A swivel drive's shaft needs a lever at its rear end that meets adjustable outside stops and works magnetic switches. z runs rearward from the rear bearing's face; the arm points along +y.

The shaft has an 8 mm square with corners cut at 9.8 mm, one of them pointing along +y. Full flats start at z = 2.3 and end at 20.5; keep at least 8 mm of them free at the end for a spanner. The lever also holds the shaft axially by touching the bearing's inner ring, which is 10 mm in bore and 13.8 mm over its shoulder. It must touch nothing else there.

The housing ends at z = 1.5, with a 50 mm opening round the bearing. Stops and switches clamp to its 66 mm outside and reach inward, so the arm should come within 5 mm of that radius without passing it.

The stops hold 8.4 N m in either direction, with no play at the shaft. A 4 x 3 mm magnet rides in the arm. Yearly need: 1,500.

No play on a square means clamping it, so the hub is slit through one corner of its hole and closes on all four flats. The hole is broached to 8.05 mm, which lets the lever slide on. An M4 screw across the slit, 8.5 mm from the axis, pulls with about 2.2/(0.2 x 0.004) = 2.75 kN at 2.2 N m.

It is milled from 6061-T6 flat bar, tumbled and anodised. The hub is 22 mm wide. The arm is 7.5 mm wide, narrows to 5 mm and ends in a pointer 28.7 mm from the axis. A 13 mm radius blends it into the hub, where the stops bend it both ways.

A nose of 13.5 mm, just smaller than the inner ring's shoulder, reaches 2.5 mm forward to the bearing and keeps the arm 1 mm behind the housing. It is bored to 10.5 mm to clear the shaft. The magnet is glued into a 4.2 mm pocket in the rear face.

The model, in FreeCAD:

```python
"""Stop lever. Origin in the nose that bears on the rear bearing's inner ring."""

import FreeCAD as App
import Part
from FreeCAD import Vector
from math import radians, sqrt, tan

edge_break = 0.3
lead_in = 0.4
m4_d = 4
pin_sink = 0.3  # lead-in where the magnet goes in
rear_w = 6
rear_seat_z = 55.5
rear_bearing_end_z = rear_seat_z + rear_w
square_af = 8
lever_w, lever_tip_w = 7.5, 5
lever_taper_y, lever_shoulder_y = 23, 27.7
pointer_w, pointer_y = 2.4, 28.9
lever_rear_z = 73.3
lever_front_z = 64
lever_hub_d, lever_nose_d = 22, 13.5
lever_nose_bore, lever_bore_angle, lever_corner_d = 10.5, 118, 10.2
lever_root_r = 13  # blends the arm into the hub, where the outside stops bend it both ways
lever_flank_r, pointer_root_r, pointer_tip_r = 12, 1.1, 0.6
jaw_len, jaw_corner_r, slit_w = 13.5, 1.5, 1  # the hub is slit through a corner of its square, so that it grips all four flats
square_play = 0.05  # until the screw is tightened
clamp_screw_y = 8.5
clamp_hole_d = 4.5
magnet_y = 21.5
magnet_pocket_d, magnet_pocket_depth = 4.2, 3.2
lever_len = lever_rear_z - rear_bearing_end_z
lever_nose_len = lever_front_z - rear_bearing_end_z
clamp_place = Vector(lever_hub_d / 2, -clamp_screw_y, (lever_nose_len + lever_len) / 2)


def lever_body():
    """The hub, its jaws and the arm, with all upright edges rounded."""
    z = lever_nose_len
    hub_r = lever_hub_d / 2
    diagonal = hub_r / sqrt(2)
    root_y = sqrt(lever_hub_d ** 2 - lever_w ** 2) / 2
    half = [(lever_w / 2, root_y), (lever_w / 2, lever_taper_y), (lever_tip_w / 2, lever_shoulder_y), (pointer_w / 2, lever_shoulder_y)]
    jaws = [Vector(x, y, z) for x, y in ((-hub_r, 0), (-hub_r, -jaw_len), (hub_r, -jaw_len), (hub_r, 0))]
    arm = [Vector(x, y, z) for x, y in half + [(0, pointer_y)] + [(-x, y) for x, y in half[::-1]]]
    right = Part.Arc(jaws[-1], Vector(diagonal, diagonal, z), arm[0]).toShape()
    left = Part.Arc(arm[-1], Vector(-diagonal, diagonal, z), jaws[0]).toShape()
    outline = Part.Wire(Part.makePolygon(jaws).Edges + [right] + Part.makePolygon(arm).Edges + [left])
    body = Part.Face(outline).extrude(Vector(0, 0, lever_len - lever_nose_len))
    for (x, y), r in (((hub_r, -jaw_len), jaw_corner_r), (half[0], lever_root_r), (half[1], lever_flank_r), (half[2], edge_break), (half[3], pointer_root_r), ((0, pointer_y), pointer_tip_r)):
        edges = [e for e in body.Edges if abs(abs(e.CenterOfMass.x) - x) + abs(e.CenterOfMass.y - y) < 0.01]
        body = body.makeFillet(r, edges)
    return body


def lever_square():
    """The corners of the lever's square hole, which are cut off just clear of the shaft's."""
    far = lever_corner_d / 2
    near = (square_af + square_play) / sqrt(2) - far
    half = [(near, -far), (far, -near), (far, near), (near, far)]
    return half + [(-x, -y) for x, y in half]


r = lever_nose_bore / 2
lever = lever_body().fuse(Part.makeCylinder(lever_nose_d / 2, lever_nose_len))
corners = [Vector(x, y, 0) for x, y in lever_square()]
square = Part.Face(Part.makePolygon(corners + corners[:1]))
lever = lever.cut(square.extrude(Vector(0, 0, lever_len)))

# The nose is bored clear of the flats' run-out, and leads the square in
bore_len = lever_nose_len - lead_in
lever = lever.cut(Part.makeCylinder(r, bore_len))
lever = lever.cut(Part.makeCone(r, 0, r / tan(radians(lever_bore_angle / 2)), Vector(0, 0, bore_len)))

# Clamp: slit, clearance hole in one jaw, thread in the other
lever = lever.cut(Part.makeBox(slit_w, jaw_len, lever_len, Vector(-slit_w / 2, -jaw_len, 0)))
lever = lever.cut(Part.makeCylinder(clamp_hole_d / 2, lever_hub_d / 2, clamp_place, Vector(-1, 0, 0)))
lever = lever.cut(Part.makeCylinder(m4_d / 2, lever_hub_d, clamp_place, Vector(-1, 0, 0)))

# Magnet pocket
lever = lever.cut(Part.makeCylinder(magnet_pocket_d / 2, magnet_pocket_depth, Vector(0, magnet_y, lever_len - magnet_pocket_depth)))
lever = lever.cut(Part.makeCone(magnet_pocket_d / 2, magnet_pocket_d / 2 + pin_sink, pin_sink, Vector(0, magnet_y, lever_len - pin_sink)))

result = lever
Part.show(result)
```
